Two uprights, one each side, carry a delivery robot's door drives. Datum: robot's centre on the floor; y rearward, z up, mm. Inner face x = 162, front edge y = −193.

- Floor plate top z 249, roof underside z 946: M5 at y −182/−112/−3.
- Flanged shaft bearings, Ø16: (−160, 275), (14, 275).
- Idler screws M4: (−158.5, 774.5), (15.5, 774.5).
- Rails, M3: y −120/−48, six from z 374.5, pitch 75.
- Buffers M4: y −132, z 388.3/733.7; y −60, z 384.3/734.7.
- Sensors, M3 pairs 9 apart: y −94, z 370/728; y −22, z 366/729. Leads pass inward near z 269.
- Guard M3: y −186, z 284.75/524.75/764.75.
- Compartment M4, from the front: z 329/512/639/900.
- Shelf screws M4, passing through: y −140/−8, z 296/606.
- Cover grommets, Ø12 holes: y −122, z 355/769/907; y 43, z 355/562/769/907.

Loads: 50 N per door, 100 N per shelf. 4,000 a year; keep it light.

Nearly everything here is a hole at an exact place, so one flat plate holds them all. It is laser-cut from 6061-T6 aluminium, all but the threaded holes: the beam can't reach those in the edges, and those in the face, 2.5 and 3.3 mm before tapping, are too narrow for it in 8 mm plate. A jig guides the drill for them, then the taps and the reamer for the bearing seats. Steel of the same thickness would weigh almost three times as much.

The thickness is 8 mm because M5 screws enter the top and bottom edges. That leaves 1.5 mm of metal on either side of the thread; a 6 mm plate would leave 0.5 mm.

The plate is 225 mm deep, which takes in both shafts and both rails. Four rounded ears reach back to hold the rear grommets, so the whole plate needn't be wider. A 168 by 98 mm window above the idlers takes out weight where nothing is fixed, and a slot near the foot passes the sensor leads.

All holes in the face run right through, so the same plate serves left and right.

The part in CadQuery (millimetres):

```python
"""Front upright. Both sides take the same plate: all its face holes run through.

Here x = 0 is the middle of the plate's thickness, which stands at x = 166 or -166 in the robot; y and z are the robot's.
"""

import math
import cadquery as cq

FRONT = (0, -1, 0)
UP = (0, 0, 1)
DOWN = (0, 0, -1)
BOTH = (1, -1)
PITCH = {3: 0.5, 4: 0.7, 5: 0.8, 6: 1.0, 10: 1.5}
CLEAR = {3: 3.4, 4: 4.5, 5: 5.5, 6: 6.6, 10: 10.5}
WALL = 3
DRAFT = 0.6
SKIN_RIB_Y, SKIN_RIB_Z = range(-122, 160, 55), range(286, 910, 69)
GROMMET_D = 12
PEG_EAR = 28
PEGS = [(SKIN_RIB_Y[i], SKIN_RIB_Z[k]) for i, rows in ((0, (1, 7, 9)), (3, (1, 4, 7, 9))) for k in rows]
PLATE_T = 5
FLOOR_Z = 244
ROOF_Z = 946
FLOOR_TOP = FLOOR_Z + PLATE_T
BAY_X, UPRIGHT_T, UPRIGHT_Y = 162, 8, (-193, 32)  # inner face, thickness and edges of the front uprights
UPRIGHT_X = BAY_X + UPRIGHT_T / 2
UPRIGHT_SCREW_Y = (-182, -112, -3)
UPRIGHT_WINDOW, UPRIGHT_WINDOW_AT = (168, 98, 12), (-76, 840)
SECTION = 20
PANEL_Y = 208
SECTION_Y = PANEL_Y - SECTION / 2


class Liner:
    def __init__(self, floor, height):  # inside floor and height
        self.floor = floor
        self.height = height


LINERS = Liner(307, 245), Liner(617, 323)
LINER_SCREW_IN = 40
TRAY_SCREW_Z = 22
SHELF_T = 3
BEARER = (20, 10)
BEARER_SCREW_Y = (-140, -8, SECTION_Y)
SHELF_Z = [liner.floor - WALL for liner in LINERS]
BEARER_Z = [z - SHELF_T - BEARER[1] / 2 for z in SHELF_Z]
SHAFT_Z = 275
BEARING_D = 16
BEARING_SEAT = BEARING_D - 0.01  # N7, as aluminium grows more than the ring
BELT_PITCH = 3
BELT_TEETH = 357
PULLEY_TEETH = 24
BELT_SPAN = (BELT_TEETH - PULLEY_TEETH) * BELT_PITCH / 2
IDLER_Z = SHAFT_Z + BELT_SPAN
ECCENTRIC = 1.5
RAIL_Z = 562
RAIL_PITCH = 25
RAIL_HOLES = 16
RAIL_SCREW_Z = [RAIL_Z + (k - (RAIL_HOLES - 1) / 2) * RAIL_PITCH for k in range(0, RAIL_HOLES, 3)]
CARRIAGE_L = 45.4
BUFFER_D, BUFFER_OFF = 10, -12
END_SENSOR_SCREWS = [(s * 4.5, -6) for s in BOTH]


class Door:
    def __init__(self, ride, travel, shaft, rail, sensor):
        self.ride = ride
        self.travel = travel
        self.shaft = shaft
        self.rail = rail
        self.sensor = sensor


LOWER, UPPER = DOORS = (Door(ride=416, travel=290, shaft=-160, rail=-120, sensor=-94),
                        Door(ride=707, travel=-295, shaft=14, rail=-48, sensor=-22))
GUARD_Y = LOWER.shaft - 15
GUARD_Z = SHAFT_Z + BELT_SPAN / 2
GUARD_SCREWS = [(GUARD_Y - 11, z) for z in (-240, 0, 240)]
UPRIGHT_HOLE, UPRIGHT_SLOT = ((LOWER.sensor + UPPER.sensor) / 2, FLOOR_TOP + 20), (84, 22)


def facing(point, way):
    """A place whose z points along way."""
    return cq.Plane(origin=point, normal=way).location


def rise(length, angle=DRAFT):
    return length * math.tan(math.radians(angle))


def travel_ends(door):
    return sorted((door.ride, door.ride + door.travel))


def buffer_heights(door):
    return [z + s * (CARRIAGE_L + BUFFER_D) / 2 for z, s in zip(travel_ends(door), (-1, 1))]


def sensor_heights(door):
    """The left sensor sees the carrier's top edge arrive, the right one its bottom edge."""
    low, high = travel_ends(door)
    return high + 28, low - 40


def tap_drill(d):
    return round(d - PITCH[d], 1)


def tap_drill_depth(d, depth):
    return depth + 3 * PITCH[d]


def tapped(d, depth):
    """A blind thread below z = 0, with its tap drill."""
    core, floor = tap_drill(d) / 2, tap_drill_depth(d, depth)
    return (
        cq.Workplane("XZ")
        .polyline([(0, 0), (0, -floor - rise(core, 31)), (core, -floor), (core, -depth), (d / 2, -depth), (d / 2, 0)])
        .close()
        .revolve(360, (0, 0, 0), (0, 1, 0))
    )


def liner_screws(liner):
    """The lower two hold the tray as well."""
    return [(s * UPRIGHT_X, z) for z in (TRAY_SCREW_Z, liner.height - LINER_SCREW_IN) for s in BOTH]


UPRIGHT_EDGE_HOLES = [*((5, 15, (0, y, z), way) for z, way in ((FLOOR_TOP, DOWN), (ROOF_Z, UP)) for y in UPRIGHT_SCREW_Y),
                      *((4, 11, (0, UPRIGHT_Y[0], liner.floor + z), FRONT) for liner in LINERS for x, z in liner_screws(liner) if x > 0)]

holes = {3: [(door.rail, z) for door in DOORS for z in RAIL_SCREW_Z] + [(y, GUARD_Z + z) for y, z in GUARD_SCREWS]
            + [(door.sensor + y, z + dz) for door in DOORS for z in sensor_heights(door) for y, dz in END_SENSOR_SCREWS],
         4: [(door.rail + BUFFER_OFF, z) for door in DOORS for z in buffer_heights(door)] + [(door.shaft + ECCENTRIC, IDLER_Z) for door in DOORS],
         CLEAR[4]: [(y, z) for y in BEARER_SCREW_Y[:2] for z in BEARER_Z],
         BEARING_SEAT: [(door.shaft, SHAFT_Z) for door in DOORS],
         GROMMET_D: PEGS}

upright = (
    cq.Workplane("YZ")
    .moveTo(UPRIGHT_Y[0], FLOOR_TOP)
    .rect(UPRIGHT_Y[1] - UPRIGHT_Y[0], ROOF_Z - FLOOR_TOP, centered=False)
    .extrude(UPRIGHT_T / 2, both=True)
    .pushPoints([(y - PEG_EAR / 2, z) for y, z in PEGS])  # ears for the skin's rear pegs
    .slot2D(2 * PEG_EAR, PEG_EAR)
    .extrude(UPRIGHT_T / 2, both=True)
)

window = (
    cq.Workplane("YZ")
    .moveTo(*UPRIGHT_WINDOW_AT)
    .rect(*UPRIGHT_WINDOW[:2])
    .extrude(UPRIGHT_T, both=True)
    .edges("|X")
    .fillet(UPRIGHT_WINDOW[2])
)
upright = upright.cut(window)

# way for the sensors' leads
upright = (
    upright.faces(">X")
    .workplane(origin=(0, 0, 0))
    .moveTo(*UPRIGHT_HOLE)
    .slot2D(*UPRIGHT_SLOT)
    .cutThruAll()
)

for d, points in holes.items():
    upright = upright.faces(">X").workplane(origin=(0, 0, 0)).pushPoints(points).hole(d)

for d, depth, point, way in UPRIGHT_EDGE_HOLES:
    upright = upright.cut(cq.Workplane(obj=tapped(d, depth).val().moved(facing(point, way))))

result = upright
```
